Hold a quadcopter's antennas at its tail, clear of the frame. Datum: frame centre, x right, y forward, z up from the plate that the mount stands on, in mm.

Two standoffs, 5 across and 20 high, rise from that plate at (±16, −77) to a deck that closes them off. The plate ends at y = −86.5, the deck at −81.5. In the middle both are notched, the plate forward to −77.5 and the deck to −67.5. There are no screws to spare for the mount.

It takes:
- a video antenna with a stem 3 across, pointing back and up; its thin cable, under 1.3, has a plug on its end, so it can't be threaded through a hole;
- for the receiver, either a dipole with rubber sleeves 3 across, lying straight across the craft, or two whips under 2 across, spread apart. Their 1.13 leads run forward along the plate.

Antennas weigh a few grams. Cars reach 60 °C. 1,200 a year.

Slits and bores in several directions would need slides in a mould, which 1,200 a year hardly repay. The mount is printed, in PETG, which bears 60 °C and lets radio waves through.

It needs no screws. Two sleeves with 5.4 mm bores slide down the standoffs, and at 19.6 mm high they are shut in under the deck with 0.4 mm of play.

Between them a horn holds the video antenna in a 3.2 mm bore that rises 35° to the rear. A 1.3 mm slit lets the cable in from above, so the plug needn't pass through; the stem is then pushed down the bore. It has 0.2 mm of play there and the bore doesn't grip it, so a dab of neutral-cure silicone at the bore's mouth keeps it from sliding out in flight.

The dipole lies in a 3.2 mm channel at y = −93, behind the plate's edge and open below. Its sleeves squeeze in through a 2.8 mm throat. Two sockets with 2 mm bores lean out and back to spread the whips, which are loose in them and get the same dab. The dabs go on once the antennas are in place, and cure for a day before the first flight; to change an antenna, its dab is cut away. Grooves in the underside lead all receiver leads forward.

CAD program (CadQuery, mm):

```python
"""Antenna mount. Sleeves for the tail standoffs, two wings, a slit horn for the video aerial, and loops and sockets for the receiver's."""

import math

import cadquery as cq

TAIL_POST = (16, -77)
REAR_POST_H = 20
POST_D = 5
SLEEVE_D = 9
SLEEVE_BORE, SLEEVE_LEAD = POST_D + 0.4, 0.3
SLEEVE_H = REAR_POST_H - 0.4  # shut in between the plate and the deck
WING = [(0, -88, 0), (5.5, -85.5, 0), (8, -82, 1), (13, -81.5, 1), (13.5, -77, 0), (20, -78.5, 0), (18.2, -84, 8), (17.5, -96, 0)]
WING_SIDE = [(-77, 12), (-92, 10.5), (-96, 8.5)]  # (y, z) along its top
WING_BEVEL = (18, -82), (14, -92)
HORN = [(3, -82.5, 1), (11, -95, 1.5), (9.5, -97, 1.5)]
HORN_FRONT, HORN_RIDGE, HORN_BACK = (-82.5, 13), (-88.5, 16.5), (-97, 9.5)  # (y, z)
AERIAL_D, AERIAL_SLIT = 3.2, 1.3  # the slit passes the thin coaxial cable of a U.FL lead
AERIAL_RISE = 35
LOOP_X, LOOP_W, LOOP_Y, LOOP_D = 16.2, 3.5, -94, 8
LOOP_Z, LOOP_BORE = 6.5, 3.2
DIPOLE_Y, THROAT_W, THROAT_LEAD = -93, 2.8, 0.3  # the dipole's rubber sleeves, 3 across, squeeze through the throat
HUB_L, HUB_W, FEED_W, FEED_H = 16, 4, 2, 2.5
SOCKET_FOOT, SOCKET_TOP, SOCKET_D, SOCKET_BORE = (15, -87.5, 5), (18.5, -92, 13.5), 4, 2  # the ends of its axis (x, y, z), outside diameter and bore
WHIP_WAY_L, WHIP_WAY_W = 9, 2.4  # for a whip's coaxial lead, 1.13 across


def pair(*points):
    """Each point and its mirror image, left first."""
    return [(side * x, y) for x, y in points for side in (-1, 1)]


def both_sides(half):
    """A whole outline from its right half."""
    corners = half + [(-x, y, r) for x, y, r in reversed(half) if x]
    return [(x, y, r) for x, y, r in corners if x or r]


def post_bore(height):
    """A bore that slides over a standoff, with a lead-in at each end."""
    r, c = SLEEVE_BORE / 2, SLEEVE_LEAD
    return (
        cq.Workplane("XZ")
        .polyline([(0, 0), (r + c, 0), (r, c), (r, height - c), (r + c, height), (0, height)])
        .close()
        .revolve(360, (0, 0, 0), (0, 1, 0))
    )


def ridged(plan, top):
    """A block with that half plan, whose top runs through the points (y, z) from front to rear."""
    corners = both_sides(plan)
    block = cq.Workplane("XY").polyline([(x, y) for x, y, _ in corners]).close().extrude(SLEEVE_H)
    for x, y, r in corners:
        if r:
            block = block.edges(cq.selectors.NearestToPointSelector((x, y, SLEEVE_H / 2))).fillet(r)
    side_view = (
        cq.Workplane("YZ")
        .polyline([(top[0][0], 0), *top, (top[-1][0], 0)])
        .close()
        .extrude(2 * TAIL_POST[0], both=True)
    )
    return block.intersect(side_view)


part = ridged(WING, WING_SIDE)
for side in (-1, 1):
    a, b = (cq.Vector(side * x, y, z) for (x, y), (_, z) in zip(WING_BEVEL, WING_SIDE))
    bevel = cq.Plane(origin=a, xDir=b - a, normal=(b - a).cross(cq.Vector(1, 0, -side)))
    part = part.cut(cq.Workplane(bevel).rect(100, 100).extrude(100))
part = part.union(ridged(HORN, [HORN_FRONT, HORN_RIDGE, HORN_BACK]))
part = part.union(cq.Workplane("XY").pushPoints(pair(TAIL_POST)).circle(SLEEVE_D / 2).extrude(SLEEVE_H))

# Loops for a dipole that lies across the tail, each on a 45 degree gusset
c = LOOP_D / 2 * math.sqrt(0.5)
for x in (-LOOP_X, LOOP_X):
    part = part.union(
        cq.Workplane("YZ", origin=(x, LOOP_Y, LOOP_Z))
        .moveTo(-c, -c)
        .threePointArc((0, LOOP_D / 2), (c, -c))
        .lineTo(0, -2 * c)
        .close()
        .extrude(LOOP_W / 2, both=True)
    )

# Sockets for whip aerials, leaning out and back; a whip is threaded up from below and held by a dab of silicone at the top, and its lead runs forward in a groove along the plate
for side in (-1, 1):
    foot, top = (cq.Vector(side * x, y, z) for x, y, z in (SOCKET_FOOT, SOCKET_TOP))
    mouth = cq.Plane(origin=top, normal=top - foot)
    part = part.union(cq.Workplane(mouth).circle(SOCKET_D / 2).extrude(-(top - foot).Length))
    part = part.cut(cq.Workplane(mouth).circle(SOCKET_BORE / 2).extrude(-SLEEVE_H))
    way = cq.Plane(origin=(foot.x, foot.y, 0), xDir=(foot.x - top.x, foot.y - top.y, 0), normal=(0, 0, 1))
    part = part.cut(cq.Workplane(way).box(WHIP_WAY_L, WHIP_WAY_W, FEED_H, centered=(False, True, False)))

# The dipole is pushed up, straight, into a channel that is open below; its hub lies in the pocket, and its feed runs forward in the groove
w = THROAT_W / 2
channel = cq.Workplane("YZ", origin=(0, DIPOLE_Y, LOOP_Z)).circle(LOOP_BORE / 2).extrude(LOOP_X + LOOP_W, both=True)
throat = (
    cq.Workplane("YZ", origin=(0, DIPOLE_Y, 0))
    .polyline([(-w - THROAT_LEAD, 0), (w + THROAT_LEAD, 0), (w, THROAT_LEAD), (w, LOOP_Z), (-w, LOOP_Z), (-w, THROAT_LEAD)])
    .close()
    .extrude(LOOP_X + LOOP_W, both=True)
)
hub = cq.Workplane("XY", origin=(0, DIPOLE_Y, 0)).box(HUB_L, HUB_W, LOOP_Z + HUB_W / 2, centered=(True, True, False))
feed = cq.Workplane("XY", origin=(0, DIPOLE_Y, 0)).box(FEED_W, TAIL_POST[1] - DIPOLE_Y, FEED_H, centered=(True, False, False))
part = part.cut(channel.union(throat)).cut(hub).cut(feed)

# The video aerial rises out of the middle of the horn's back; its cable drops in through the slit, and its stem is then pushed down the bore and held by a dab of silicone at the mouth
middle = (0, (HORN_RIDGE[0] + HORN_BACK[0]) / 2, (HORN_RIDGE[1] + HORN_BACK[1]) / 2)
aerial = cq.Workplane("XY", origin=middle).transformed(rotate=(90 - AERIAL_RISE, 0, 0))
part = part.cut(aerial.circle(AERIAL_D / 2).extrude(SLEEVE_H, both=True, combine=False))
part = part.cut(aerial.box(AERIAL_SLIT, SLEEVE_H, 2 * SLEEVE_H, centered=(True, False, True), combine=False))

for x, y in pair(TAIL_POST):
    part = part.cut(post_bore(SLEEVE_H).translate((x, y, 0)))

result = part
```
